Behind the camera of our quadcopter's gimbal, one part must join the roll motor to the strut it hangs from, and carry the control board. Datum: the roll axis.

- **In front:** the motor's foot, 63 mm across, four M3 threads 6 deep on a 15 mm radius. Leads come through its 10 mm hollow shaft.
- **Behind, above:** the strut, 9.5 mm wide, from 38 mm up, with M4 threads at 43.5 and 54 mm.
- **Behind, centre:** a 68 x 52 mm board with M3 holes on a 45 mm square. Its cover has 3.4 holes 26 mm to each side and 32 mm up and down.
- **Roll stops:** two M4 screws in front, on a 38 mm radius, 22.2° either side of straight down.

About 1.2 kg hangs in front, with its centre at most 104 mm away. Outdoors, some rain. 120 a year.

All the neighbours meet this part on two parallel faces, so a flat plate is enough: no bends, just laser cutting, drilling and tapping.

It is 6061-T6, 72 wide and 102 high, reaching 60 mm above the axis to take the strut and 42 below for the cover. The 4.76 thickness is for stiffness and thread. The overhanging weight gives 1.2 x 9.81 x 0.104 = 1.2 N m. Reckoned on a strip only as wide as the 9.5 mm strut, that is about 34 MPa, an eighth of the alloy's yield. It also gives the M4 stop screws nearly seven turns of thread, and lets M3 x 10 screws reach 5.2 mm into the motor.

The board stands on pressed-in standoffs in four 4.2 holes, so its screws can be undone from behind with the motor in place. The cover has its own four M3 threads, outside the board. A 12 mm centre hole leaves room for a 1 mm bush round the leads.

CAD program (FreeCAD, mm):

```python
"""Roll plate, drawn lying flat: the roll axis is z, up is +y, and the motor stands on the face at z = HEAVY."""

import math
import FreeCAD as App
import Part
from FreeCAD import Vector

HEAVY = 4.76
CLEAR = {3: 3.4, 4: 4.5}
CLINCH_HOLE = {3: 4.2, 4: 5.4, 5: 6.4}
BIG_MOTOR = dict(d=63, length=24, foot=8, hub=20, bore=10, foot_r=15, face_r=19)  # the roll motor
BUSH_WALL = 1
STRUT_SCREWS = (43.5, 54)
ROLL_PLATE_W, ROLL_PLATE_TOP, ROLL_PLATE_BOTTOM, ROLL_PLATE_CORNER = 72, 60, -42, 6
GIMBAL_BOARD_SCREWS = 45
COVER_SCREW = (26, 32)
YOKE_W = 32
ROLL_RANGE = 35
ROLL_OVERRUN = 1  # degrees past the roll range at which the stops catch the yoke, the bracket that carries the camera
ROLL_SLEEVE = (8, 4.2, 30)
ROLL_STOP_R = 38
SIDES = (-1, 1)


def circle_points(radius, count, start=45):
    return [(radius * math.cos(a), radius * math.sin(a)) for a in (math.radians(start + 360 * k / count) for k in range(count))]


def corners(x, y):
    return [(sx * x, sy * y) for sy in SIDES for sx in SIDES]


def holes(*groups):
    """Round holes, as (diameter, places)."""
    return [Part.makeCylinder(d / 2, HEAVY, Vector(x, y, 0)) for d, places in groups for x, y in places]


def stop_angle(reach, radius):
    """How far round from an arm's centre line a sleeve stands when it touches the arm."""
    return math.degrees(math.asin(reach / radius))


def on_circle(radius, *angles):
    return [circle_points(radius, 1, angle)[0] for angle in angles]


ROLL_STOPS = on_circle(ROLL_STOP_R, *[s * (90 - ROLL_RANGE - ROLL_OVERRUN - stop_angle((YOKE_W + ROLL_SLEEVE[0]) / 2, ROLL_STOP_R)) - 90 for s in SIDES])


def foot_screws(motor):
    return circle_points(motor["foot_r"], 4)


GIMBAL_BOARD_HOLES = corners(GIMBAL_BOARD_SCREWS / 2, GIMBAL_BOARD_SCREWS / 2)
COVER_SCREWS = corners(*COVER_SCREW)


def make_roll_plate():
    plate = Part.makeBox(ROLL_PLATE_W, ROLL_PLATE_TOP - ROLL_PLATE_BOTTOM, HEAVY, Vector(-ROLL_PLATE_W / 2, ROLL_PLATE_BOTTOM, 0))
    plate = plate.makeFillet(ROLL_PLATE_CORNER, [e for e in plate.Edges if e.BoundBox.ZLength > HEAVY / 2])
    return plate.cut(holes((BIG_MOTOR["bore"] + 2 * BUSH_WALL, [(0, 0)]), (CLEAR[3], foot_screws(BIG_MOTOR)), (CLINCH_HOLE[3], GIMBAL_BOARD_HOLES),
                           (CLEAR[4], [(0, z) for z in STRUT_SCREWS]), (3, COVER_SCREWS), (4, ROLL_STOPS)))


result = make_roll_plate()
Part.show(result)
```
